The fixed handlebar of a home exercise machine ends in two open tubes, where hands rest and children reach. Each end needs closing.

- Tube: 19 mm outside, 16 mm bore, cut square and powder coated.
- A foam grip, 27 mm outside, covers the tube and ends flush with it.
- The closed end must feel soft and show no step against the foam.
- It must go on by hand, without glue or tools, and stay on when a sweaty palm drags across it.
- The bore is empty for at least 30 mm.
- Two per machine, 40,000 a year.

A push-in plug with a soft head does this in one piece, moulded in TPE. The head is 27 mm across, level with the foam, and 7 mm high with a well-rounded edge. Its rim is 2 mm wide and rests on the foam's end.

The plug is 14 mm long and 16.1 mm across, about the size of the bore. Three barbs stand 0.4 mm proud on each side. They slope towards the tip, so they slide in and then resist being pulled out. Several soft barbs also cope with the varying thickness of paint in the bore.

Head and plug are hollow, with walls of about 2 mm. This lets the barbs give way and avoids sink marks on the head. The mould parts at the head's widest line, where the foam's edge hides the seam.

CAD program (OpenSCAD, mm):

```openscad
// Handlebar cap.

$fn = 96;

INCH = 25.4;
TUBE_WALL = 1.5;
HANDLEBAR_D = 0.75 * INCH;
HANDLEBAR_GRIP_D = 27;

HANDLEBAR_CAP = [HANDLEBAR_GRIP_D, 7];

// Points of an arc of radius r that rounds corner p between its neighbours a and b.
function fillet(a, p, b, r) =
    let (
        u = (a - p) / norm(a - p),
        v = (b - p) / norm(b - p),
        half = acos(u * v) / 2,
        c = p + (u + v) / norm(u + v) * r / sin(half),
        t = p + u * r / tan(half) - c,
        start = atan2(t[1], t[0]),
        sweep = -sign(u[0] * v[1] - u[1] * v[0]) * (180 - 2 * half),
        n = ceil($fn / 4)
    )
    [for (i = [0:n]) c + r * [cos(start + sweep * i / n), sin(start + sweep * i / n)]];

// A soft, hollow head on a plug whose three barbs are squeezed by the tube's bore.
module end_cap(d, high, bore) {
    r = d / 2;
    plug = bore / 2 + 0.04;
    barbs = [
        for (z = [-3, -6.5, -10])
            each [[plug, z], [plug + 0.4, z - 0.2], [plug, z - 2.2]]
    ];
    outer = [r - 0.4, high];
    inner = [r - 2.4, high - 2.2];

    rotate_extrude()
        polygon([
            [0, high],
            each fillet([0, high], outer, [r, 0], 0.62 * high),
            [r, 0],
            [r - 2, 0],
            each fillet([r - 2, 0], inner, [plug + 0.2, high - 2.2], 0.62 * high - 2.2),
            [plug + 0.2, high - 2.2],
            [plug + 0.05, 0],
            each barbs,
            [plug - 0.4, -14],
            [plug - 1.8, -14],
            [plug - 2.2, high - 2.2],
            [0, high - 2.2],
        ]);
}

end_cap(HANDLEBAR_CAP[0], HANDLEBAR_CAP[1], HANDLEBAR_D - 2 * TUBE_WALL);
```
